An adjustable strut props up the boom of a hand brace. Each end of the strut needs a bracket on a flat bar, and the same bracket should serve both ends.

Heights are from the bar's face:
- Two screws 16 mm apart, the strut's pivot midway between them. At one end of the strut they are M4 with nuts 7 mm across flats; at the other M3 with 7 mm washers. Nuts and washers lie on the bracket.
- Strut eye: flat, 1.6 mm thick and 7.8 mm wide, on a 3 mm cross pin 7.5 mm up.
- The strut swings between 26° and 63° from the bar, in the plane of the two screws.
- Load: 36 N of compression along the strut.
- The bars are 24 mm wide.
- 6,000 a year. A small mould or die is affordable.

At 6,000 a year a small die pays, and die-cast A380 gives foot and ears in one piece. The flat seat lies on the parting and everything above it has 2° of draft.

The foot is 25 × 9 mm and 2.5 mm thick. Its screw holes are cast at 4.5 mm, which passes M4 and, under a washer, M3. Two ears, 2 mm thick at the pin, stand 2.2 mm apart there. Draft narrows the gap to about 1.9 mm at the bottom of the eye, which still clears its 1.6 mm. The eye's edge stays 1 mm above the foot.

The ears are about 8.4 mm long at the root, which leaves 0.3 mm to an M4 nut's flat. The load is small: 18 N an ear, 5 mm above the foot, bends it to under 4 MPa. Casting won't hold the pin's fit, so both ears are drilled and reamed in line to 3.0 mm. Tumbling takes off the flash.

The model, in build123d:

```python
"""Clevis."""

from math import cos, radians, sin, tan
from build123d import *

CLEVIS_PITCH = 16
EAR_R, EAR_H = 4, 7.5
CLEVIS_W, CLEVIS_T, CLEVIS_HOLE, EAR_T, EAR_GAP, DRAFT = 9, 2.5, 4.5, 2, 2.2, 2
AXLE_HOLE = 3
UP = (Align.CENTER, Align.CENTER, Align.MIN)


def way(angle):
    return Vector(cos(radians(angle)), sin(radians(angle)))


drilled = True

slope = tan(radians(DRAFT))
with BuildPart() as clevis:
    with BuildSketch():
        SlotCenterToCenter(CLEVIS_PITCH, CLEVIS_W)
    extrude(amount=CLEVIS_T, taper=DRAFT)
    with BuildPart() as ears:
        with BuildSketch(Plane.XZ):
            with BuildLine():
                shoulder = Vector(0, EAR_H) + way(DRAFT) * EAR_R
                root = shoulder.X + (shoulder.Y - CLEVIS_T) * slope
                Polyline((-shoulder.X, shoulder.Y), (-root, CLEVIS_T), (root, CLEVIS_T), shoulder)
                ThreePointArc(shoulder, (0, EAR_H + EAR_R), (-shoulder.X, shoulder.Y))
            make_face()
        extrude(amount=CLEVIS_W, both=True)
        with BuildSketch(Plane.YZ):
            for side in (1, -1):
                with Locations((side * (EAR_GAP + EAR_T) / 2, EAR_H)):
                    Trapezoid(EAR_T + 2 * EAR_H * slope, 2 * EAR_H, 90 - DRAFT)
        extrude(amount=CLEVIS_PITCH, both=True, mode=Mode.INTERSECT)
    with GridLocations(CLEVIS_PITCH, 0, 2, 1):
        Cone(CLEVIS_HOLE / 2, CLEVIS_HOLE / 2 + CLEVIS_T * slope, CLEVIS_T, align=UP, mode=Mode.SUBTRACT)
    if drilled:
        with Locations(Plane.XZ.shift_origin((0, 0, EAR_H))):
            Hole(AXLE_HOLE / 2)

result = clevis.part
```
